Wires cross a robot joint along its axis, past a motor shaft that spins round them, and this part keeps the two apart. It turns with the joint's output and also carries the encoder that reads the output's angle. From the front end: an aluminium output flange holds it in a Ø17 bore, 4.3 mm deep; the spinning shaft, bore 24, surrounds it from 5 to 108 mm; a ball bearing, 17 × 26 × 5, in the fixed housing supports it from 110 to 115; the encoder's hub, bore 17, follows up to 124.6, with an M3 set screw at 122.5. Bearing and encoder go on last, from the rear, and come off for service. Wires and plugs need a clear way of 13 mm. 2,000 a year.

The tube carries little load but must stay straight between a fast shaft and live wires. It is turned from 6061-T6, 124.6 mm long with a 14 mm bore.

The front seat is Ø17.04 and is pressed 4.3 mm into the flange, up to a shoulder. Between the seats the tube is Ø18, which leaves 3 mm to the spinning shaft and makes the wall 2 mm. The Ø18 ends at 110 mm, where its step stops the rear bearing.

From there the tube is Ø16.98, a sliding fit, because bearing and encoder must come off without a puller. A flat, 0.4 mm deep, runs over the last 4.5 mm under the set screw. It fixes the encoder's angle when it is refitted, and the screw's burr can't jam the hub. Both mouths of the bore have 0.6 mm chamfers, since the wires twist there.

CAD program (CadQuery, mm):

```python
"""Large cable tube."""

import cadquery as cq

PRESS = 0.04  # on the diameter
BEARING_SLIDE = 0.02

# bearings: bore, width
B6803 = (17, 5)
B6806 = (30, 7)

SINK = 4
SINK_HUB = 6
PAD = 0.5
BOARD = 1.6
SHIM, CLIP_ROOM, TRACK_RING, READ_GAP, READER = 1.5, 2.5, 3, 0.5, (5, 6, 2)  # brake and encoder stack
ENCODER_HUB = 5
TUBE_FLAT = (0.4, 4.5)  # under the set screw of the encoder's hub: depth, length
WAVE = 0.7  # working height of the washer that preloads the shaft's bearings
STAR = 2

front = 79  # origin to the housing's front
seal = 6
gear_length, gear_thread = 42, 5
motor_stack, motor_overhang = 25, 6.5

# The stack along the axis, from the output face to the board.
z_spline = -front + seal + 1
z_adapter = z_spline + gear_length
z_shoulder = z_adapter + gear_thread
z_stator = z_shoulder + 1 + motor_overhang
z_stop = z_stator + motor_stack
z_star = z_stop + motor_overhang + 1
z_clip = z_star + STAR + SHIM
z_track = z_clip + CLIP_ROOM
z_sink = z_track + TRACK_RING + 1 + SINK_HUB - SINK
z_board = z_sink + SINK + PAD
z_top = z_board + BOARD
z_shaft = z_spline - B6806[1]
z_tube = z_shaft - 5
z_end = z_top + READER[2] + READ_GAP + ENCODER_HUB

seat = B6803[0] / 2
bore = seat - 1.5
length = z_end - z_tube
bearing = z_sink + SINK - B6803[1] - z_tube
shoulder = z_shaft - WAVE - z_tube
pressed = seat + PRESS / 2
sliding = seat - BEARING_SLIDE / 2
tube_flat = seat - TUBE_FLAT[0]  # from the axis to the flat that clocks the output encoder

# half section (radius, z), with its chamfers
cable_tube_section = [
    (bore + 0.6, 0),
    (pressed - 0.3, 0),
    (pressed, 0.3),
    (pressed, shoulder),
    (seat + 0.5, shoulder),
    (seat + 0.5, bearing),
    (sliding, bearing),
    (sliding, length - 0.3),
    (sliding - 0.3, length),
    (bore + 0.6, length),
    (bore, length - 0.6),
    (bore, 0.6),
]

flat = (
    cq.Workplane("XY")
    .box(2, 10, TUBE_FLAT[1], centered=(False, True, False))
    .translate((tube_flat, 0, length - TUBE_FLAT[1]))
)

result = (
    cq.Workplane("XZ")
    .polyline(cable_tube_section)
    .close()
    .revolve(360, (0, 0), (0, 1))
    .cut(flat)
)
```
